Live and neutral pin of a 16 A Type F plug that is part of a timer's case. Heights are measured inward from the plug's face.

- Outside: 4.8 mm across and 19 mm long, to the standard, with a rounded end.
- Seat: a plastic boss 6 mm high and 7.1 mm across at its top. Its hole tapers from 4.88 mm inside to 4.75 mm at the face. The pin goes in from inside.
- Beside the boss, two cheeks 6.1 mm apart rise to 7.9.
- A plastic keeper with a 4.0 mm bore stands over the inner end and presses toward the face from height 8.
- Wire: 1.5 mm² stranded copper.
- Force: 54 N in or out; no turning when the wire is moved.
- Damp air outdoors. Two per timer, 400,000 a year.

Brass carries 16 A well and heads cold, and nickel plating keeps the contact face sound in damp air. Cold heading from 4.8 mm wire suits a stepped pin at this volume.

Between shank and wire sits a collar 6 mm square and 2 mm thick. Its underside, at height 6, lands on the boss and takes the pull: 54 N on about 15 mm² is 3.6 MPa, little for the plastic. Its upper face, at height 8, is where the keeper takes the push. Its flats lie between the cheeks with under 0.1 mm of play a side, so the pin cannot turn. The shank is plain and grips where the hole narrows.

The inner end is a barrel 3.4 mm across and 6 mm long, which passes into the keeper's bore. Its 1.9 mm hole, 5 mm deep, takes the wire and is crimped. The outer end is rounded with a 2 mm radius, to find the socket's hole.

The model, in CadQuery:

```python
"""Plug pin. CEE 7/4, 4.8 x 19 from the plug's face at z = 0; inside, a square against turning and pulling, and a crimp barrel for 1.5 mm2."""

import cadquery as cq

POLE_D, POLE_LENGTH, POLE_TIP, POLE_ROOT = 4.8, 19, 2, 6
SQUARE, SQUARE_R, SQUARE_THICK, BARREL_D, BARREL_BORE, BARREL, BARREL_DEPTH = 6, 0.8, 2, 3.4, 1.9, 6, 5

pole = (
    cq.Workplane("XY", origin=(0, 0, -POLE_LENGTH))
    .circle(POLE_D / 2)
    .extrude(POLE_LENGTH + POLE_ROOT)
    .faces("<Z")
    .edges()
    .fillet(POLE_TIP)
)

foot = POLE_ROOT + SQUARE_THICK
square = (
    cq.Workplane("XY", origin=(0, 0, POLE_ROOT))
    .rect(SQUARE, SQUARE)
    .extrude(SQUARE_THICK)
    .edges("|Z")
    .fillet(SQUARE_R)
)

barrel = cq.Workplane("XY", origin=(0, 0, foot)).circle(BARREL_D / 2).extrude(BARREL)

pin = (
    pole.union(square)
    .union(barrel)
    .faces(">Z")
    .workplane(origin=(0, 0, 0))
    .hole(BARREL_BORE, BARREL_DEPTH)
)

result = pin
```
